An upper fruit basket stands over a wider lower one. Design the support for one corner; it also forms the upper basket's own corner.

All positions are in the corner's diagonal plane, outward and up, from the wire centre of the upper floor frame. The upper rim's wire is at (35.4, 88). The lower rim's wire is at (87.7, -152). Just inside it, a 6 mm post offers a flat top centred at (84.2, -152.8), facing up and leaning outward 21.6 degrees. All frames are 4 mm wire. The end wires of the upper walls lie against the support between upper floor and rim, so keep it straight there.

Fruit heaped to one side puts 28 N on it at the upper floor. When the basket is lifted, the load reverses. Nothing may stay bent. We want a flowing line without kinks, since this is the most visible piece. Its neighbours are all bare steel. Quantity: 120,000 a year.

The support has to lean outward at the top, pass outside the upper floor frame, and reach the lower rim some 88 mm further out. One bent rod does all of it, with no joint halfway.

The top is straight for 92.5 mm and leans 18.3 degrees. Where it touches the floor frame, an arc of 115 mm radius begins and turns through 87 degrees. It ends in a straight foot 15.3 mm long, parallel to the post's top, so that the foot lies flat on it and butts into the rim's corner.

The lever from the upper floor to the post is 78 mm: 28 N x 78 mm = 2.2 Nm. In 6 mm S235 rod that gives 104 MPa, against a yield of 235. A 4 mm rod would reach about 350 MPa and could stay bent at the foot, where welding softens the cold-drawn wire.

Its one bend lies in a plane, so a CNC bender makes the rod in one set-up and the same piece fits all four corners. Both ends have a 1 mm bevel for the weld.

CAD program (CadQuery, mm):

```python
"""Curved rod."""

from math import acos, asin, cos, sin, sqrt
import cadquery as cq

ROD_D = 6  # corner posts and curved rods
FRAME_D = 4
BALL_D = 14  # solid
LOWER = dict(
    rim=(358, 302),
    flare=28,  # the rim stands this far outside the floor frame
    floor_z=BALL_D + FRAME_D / 2,
    rim_z=108,
)
UPPER = dict(
    rim=(284, 228),
    flare=25,
    floor_z=260,
    rim_z=348,
)
LONG = 0
POST_INSET = 3  # from the lower rim's corner: the rim lies on the edge of the post's top, a rod's foot on the rest
ROD_CHAMFER = 1  # bevel for the welds
WAIST_R = 115
ROD_INSET = 1  # the rod's top stands this far inside the upper rim's corner
ROD_SETBACK = 1.8  # from the upper rim's centre to the rod's square end under it
FOOT_SETBACK = 2.3  # from the lower rim's centre to the rod's square end inside its corner


def floor_size(tier):
    return [side - 2 * tier["flare"] for side in tier["rim"]]


def depth(tier):
    return tier["rim_z"] - tier["floor_z"]


def turned(v, angle):
    """Vector turned anticlockwise in the XY plane, angle in radians."""
    return cq.Vector(v.x * cos(angle) - v.y * sin(angle), v.x * sin(angle) + v.y * cos(angle))


def wire(path, d):
    """Round wire along a centre line."""
    start = path.val()
    return (
        cq.Workplane(cq.Plane(origin=start.startPoint(), normal=start.tangentAt(0)))
        .circle(d / 2)
        .sweep(path)
    )


def post_top():
    """In the corner's diagonal plane, about the lower floor frame's wire: x outward, y up."""
    rim = cq.Vector(sqrt(2) * LOWER["flare"], depth(LOWER))
    inward = asin(POST_INSET / rim.Length)
    return turned(rim.normalized(), inward) * (rim.Length * cos(inward) - FRAME_D / 2)


def rod_path():
    """In the same plane, about the upper floor frame's wire. The straight foot lies on the post and butts in the rim's corner."""
    top = cq.Vector(sqrt(2) * UPPER["flare"] - ROD_INSET, depth(UPPER))
    lower_floor = cq.Vector(
        (floor_size(LOWER)[LONG] - floor_size(UPPER)[LONG]) / sqrt(2), LOWER["floor_z"] - UPPER["floor_z"]
    )
    up = post_top().normalized()
    out = cq.Vector(up.y, -up.x)
    foot = lower_floor + post_top() + up * (ROD_D / 2) + out * (POST_INSET - FOOT_SETBACK)
    reach = WAIST_R + (ROD_D + FRAME_D) / 2  # the waist touches the floor frame from outside
    rise = foot.dot(up) + WAIST_R
    centre = up * rise + out * sqrt(reach**2 - rise**2)
    arm = top - centre
    start = centre + turned(arm.normalized(), acos(WAIST_R / arm.Length)) * WAIST_R
    down = (start - top).normalized()
    end = top + down * ROD_SETBACK
    waist_end = centre - up * WAIST_R
    return (
        cq.Workplane("XY")
        .moveTo(end.x, end.y)
        .lineTo(start.x, start.y)
        .tangentArcPoint((waist_end.x, waist_end.y), relative=False)
        .lineTo(foot.x, foot.y)
        .wire()
    )


result = wire(rod_path(), ROD_D).faces("%PLANE").edges().chamfer(ROD_CHAMFER)
```
